Please design the piece that lets one central screw draw a track sprocket's hub on to its tapered shaft.

- The hub's outer face is the datum. It is a ring from 44.2 to 72 mm in diameter, cut by a keyway 14 mm wide that opens from the bore and reaches 27.3 mm from the axis.
- The shaft ends 2 mm below that face and has an M16 thread in its middle. The hexagon screw is 24 across flats and is tightened to 70 kN.
- The sprocket sits on the hub's 72 mm pilot, further in. Six M10 screws hold it on a 96 mm circle, with heads 16 across. For towing, they must come out while the central screw stays tight, and the sprocket should then slide off.

Mud, water and grit get everywhere here. Quantity: 400 a year.

A round washer does this job, so it is turned from C45 bar and zinc plated against the wet.

The outside is 68 mm. That covers most of the hub's face, leaves the six screw heads free, and passes through the sprocket's 72 mm bore, so the sprocket comes off over it. On the hub it bears with 70,000 N on about 1,910 mm², the keyway taken off, or 37 MPa. The bore of 17.5 clears the M16 screw.

Thickness is what counts, because the plate spans the open end of the hub. At 10 mm, with the load passing from the screw head to the edge of the hub's bore, it would bend with 70,000 × 11.7 / (2π × 421) = 310 MPa on average across its section, and about 790 MPa at the edge of the bore by flat-plate theory. Plain C45 bar of this size yields at about 305 MPa, so a 10 mm plate would take a set round its bore when the screw is tightened. This one is 18 mm thick, which brings the two stresses down to 96 and 244 MPa. An M16 × 45 screw still reaches 25 mm into the shaft. The first ones should be checked for dishing after tightening. The outer rim has a 2 mm chamfer.

The model, in FreeCAD:

```python
"""End plate."""

import FreeCAD as App
import Part
from FreeCAD import Vector

LEAD_IN = 0.5
END_PLATE_T = 18  # keeps the bore's edge below yield at the screw's 70 kN
END_PLATE = [(17.5, 0), (68, 0), (68, END_PLATE_T, -2), (17.5, END_PLATE_T)]


def turned(section, lead_in=LEAD_IN):
    """Revolves a section about z, with a chamfer on each corner that has no corner size of its own."""
    spots = [Vector(p[0] / 2, 0, p[1]) for p in section]
    points = []
    for k, here in enumerate(spots):
        size = -section[k][2] if len(section[k]) > 2 else lead_in
        back = (spots[k - 1] - here).normalize()
        on = (spots[(k + 1) % len(spots)] - here).normalize()
        points += [here + back * size, here + on * size]
    face = Part.Face(Part.makePolygon(points + [points[0]]))
    return face.revolve(Vector(0, 0, 0), Vector(0, 0, 1), 360)


result = turned(END_PLATE)
Part.show(result)
```
